Two of these legs, side by side, carry each foot of a small drone. Datum: the arm tube's axis at the middle of the motor mount; x outward along the arm, y toward the ground.

Each leg lies flat against the mount's side, which spans x = -8 to 8 and y = -9 to -0.25, with M3 threads at x = ±4.5, y = -4. At the other end the leg enters a foam ball, 46 mm across and centred at x = -9, y = 55. The ball takes a tongue 10 mm wide, as far as its centre.

A speed controller stands across both legs and bears on them at x = 9, between y = 7.5 and 25.5. A 2.5 mm cable tie at y = 21 must pass through each leg to hold it.

A hard landing puts 25 N on the ball, upward or square to the legs' faces, shared by the two. The yearly need is 8,000.

The sideways landing decides the thickness. Each leg takes 12.5 N, 59 mm from its screws. There the foot is 17 mm wide, less two 3.4 mm holes. At 3 mm thick that gives 738 / (10.2 x 9 / 6) = 48 MPa, about half of what phenolic laminate bears. At 2 mm it would be 108 MPa, and the leg could break.

The shape is flat, so I rout it from sheet, and one shape serves both sides. The front edge stays straight at x = 9 up to about y = 26, as a rest for the controller. Above that the leg narrows and leans inboard to a 10 mm tongue, from y = 37 to the ball's centre.

A 7 x 12 mm window between y = 12 and 24 passes the tie. The two strips beside it add up to 10 mm and see 36 MPa, less than the screw holes. Outside corners are rounded to 2 mm; the window's 1.5 mm corners suit a 3 mm cutter.

The model, in CadQuery:

```python
"""Leg plate. x runs outward along the arm from the middle of the motor mount, y from the tube's axis toward the ground."""

import cadquery as cq

M3_CLEAR = 3.4
INSIDE_R = 1.5
BLOCK_U = 240
BLOCK_LENGTH = 16
LEG_SCREW_PITCH, LEG_SCREW_W = 9, -4
BALL_U = 231
BALL_W = 55
LEG_FOOT_W, LEG_KNEE_W, LEG_FRONT, LEG_R = -8, 20, 9, 2
LEG_T = 3
LEG_SHOULDER_W = 27
LEG_NECK_W = 37
TONGUE = 10
LEG_WINDOW_W, LEG_WINDOW = 18, (7, 12)

back, tongue = -BLOCK_LENGTH / 2, BALL_U - BLOCK_U
outline = [
    (back, LEG_FOOT_W), (LEG_FRONT, LEG_FOOT_W), (LEG_FRONT, LEG_SHOULDER_W), (tongue + TONGUE / 2, LEG_NECK_W), (tongue + TONGUE / 2, BALL_W),
    (tongue - TONGUE / 2, BALL_W), (tongue - TONGUE / 2, LEG_NECK_W), (back, LEG_KNEE_W),
]
window = (
    cq.Workplane("XY")
    .center(0, LEG_WINDOW_W)
    .rect(*LEG_WINDOW)
    .extrude(LEG_T)
    .edges("|Z")
    .fillet(INSIDE_R)
)
leg = (
    cq.Workplane("XY")
    .polyline(outline)
    .close()
    .extrude(LEG_T)
    .edges("|Z")
    .fillet(LEG_R)
    .cut(window)
    .faces(">Z")
    .workplane(origin=(0, 0, LEG_T))
    .pushPoints([(-LEG_SCREW_PITCH / 2, LEG_SCREW_W), (LEG_SCREW_PITCH / 2, LEG_SCREW_W)])
    .hole(M3_CLEAR)
)

result = leg
```
